- Seals a small battery box where it stands on the machined top of a cast base.
- The box's foot is a flat, closed surface, 68 × 184 mm with 7 mm corners. The base is flat under all of it.
- From the foot's centre, four M5 screws pass at (±13, ±72) mm. Their threads run through into the hollow base.
- A cable of 4 mm passes through a 10 mm hole at (0, 72) mm.
- Oil mist and splashes outside, 5 to 40 °C; IP54.
- The joint is opened only for repairs. Quantity: 300 a year.

Oil mist rules out a rubber that swells in oil, so this is nitrile sheet. It is 1 mm thick, which takes up the small errors of two milled faces without letting the box rock on its screws.

The gasket covers the whole foot instead of forming a frame. The screws stand well inside the outline, and their threads open into the base. With a full sheet each hole has rubber all round it: at least 15 mm to the outer edge, and 5 mm between the cable hole and the nearest screws.

Outline, four 5.5 mm holes and the 10 mm cable hole are cut by laser in one pass. At 300 a year this avoids a cutting die.

The model, in CadQuery:

```python
"""Box gasket."""

import cadquery as cq

GASKET = 1
CLEARANCE = {3: 3.4, 4: 4.5, 5: 5.5, 6: 6.6, 8: 9, 10: 11, 16: 18}
BATTERY_SIZE = (68, 184)
BATTERY_PORT_Y = 72

result = (
    cq.Workplane("XY")
    .rect(*BATTERY_SIZE)
    .extrude(GASKET)
    .edges("|Z")
    .fillet(7)
    .cut(cq.Workplane("XY").rarray(26, 144, 2, 2).circle(CLEARANCE[5] / 2).extrude(GASKET))
    .cut(cq.Workplane("XY").center(0, BATTERY_PORT_Y).circle(10 / 2).extrude(GASKET))
)
```
